A ribbon cable passes the nose of a small classroom robot and has to stay off the wheel. This part carries the pin on which the cable's clips sit.

It lies against an upright block with two pin holes, 16 mm apart on a vertical line. Midway between them, from its other face, it takes the clip pin. The joint planes on its two faces are 8 mm apart.

All three pins have 4.8 mm shanks. Measured from its own joint plane, half a collar of 6 mm diameter reaches 0.8 mm in, and a springy lip begins at 7.05 mm, rising from the shank at 45° to 5.4 mm. The block's two pins have friction ribs 4.96 mm across. Those of the clip pin are 5 mm across, and must hold the clips at their angle.

A pin lets go at about 25 N, so no greater pull arrives. Pupils push it together and pull it apart often. We need 200,000 a year.

Three pins on one line, 8 mm apart, call for a short straight beam. It is 23.4 mm long, 7.4 mm wide and 7.8 mm thick, which leaves 0.1 mm to the joint plane on each face.

Each hole is 4.9 mm, with a 6.2 mm recess at both mouths. On the near side the recess takes the collar. On the far side its floor lies 7.1 mm from the joint plane, just past the start of the lip, so the pin snaps in with only about 0.13 mm of end play: 0.1 mm at the collar and 0.03 mm at the lip, where draft has opened the hole to 4.97 mm. The clip pin's 5 mm ribs are tight in the same hole.

I mould it in ABS, which is tough enough for repeated snapping. The mould parts at mid-thickness, and the sides have draft both ways from there, so no slide is needed. Small pockets 2.5 mm deep between the holes, from both faces, take out the thick spots that would sink. They leave a web 2.8 mm wide along the middle.

CAD program (CadQuery, mm):

```python
"""Link, laid along X. z = 0 is the middle of its thickness; the joint planes lie at z = -4 and z = 4."""

import math
import cadquery as cq

PITCH = 8
CELL = PITCH / 2
PLAY = 0.1  # each of the two joint faces stands this far short of its joint plane
HALF = CELL - PLAY
BEAM_W = 7.4
HOLE_D = 4.9
RECESS_D = 6.2
LAND = 3.1  # from the middle of a hole to the floor of its recess
CORE_OUT, CORE_H = ((0.9, 2.7), (0.2, 1.4)), 2.5  # half of a core-out between two holes, and its depth
DRAFT = 0.6
LEAN = math.tan(math.radians(DRAFT))
LINK_HOLES = 3


def row(count, step=PITCH):
    return [(k - (count - 1) / 2) * step for k in range(count)]


def pin_hole():
    """Technic pin hole through one cell, with a recess at each mouth."""
    mouth = [(HOLE_D / 2 + LEAN * LAND, LAND), (RECESS_D / 2, LAND), (RECESS_D / 2 + LEAN, CELL), (0, CELL)]
    return (
        cq.Workplane("XZ")
        .polyline([(HOLE_D / 2, 0), *mouth, *[(r, -z) for r, z in mouth[::-1]]])
        .close()
        .revolve(360, (0, 0), (0, 1))
    )


def core_outs():
    """Pairs of small pockets between two holes that lie along x."""
    return (
        cq.Workplane("XY", origin=(0, 0, -CELL))
        .polyline([*CORE_OUT[::-1], *[(-x, y) for x, y in CORE_OUT]])
        .close()
        .extrude(PLAY + CORE_H, taper=DRAFT)
        .mirror("XY", union=True)
        .mirror("XZ", union=True)
    )


holes = LINK_HOLES

bar = (
    cq.Workplane("XY")
    .slot2D((holes - 1) * PITCH + BEAM_W, BEAM_W)
    .extrude(HALF, taper=DRAFT)
    .mirror("XY", union=True)
)
for x in row(holes):
    bar = bar.cut(pin_hole().translate((x, 0, 0)))
for x in row(holes - 1):
    bar = bar.cut(core_outs().translate((x, 0, 0)))

result = bar
```
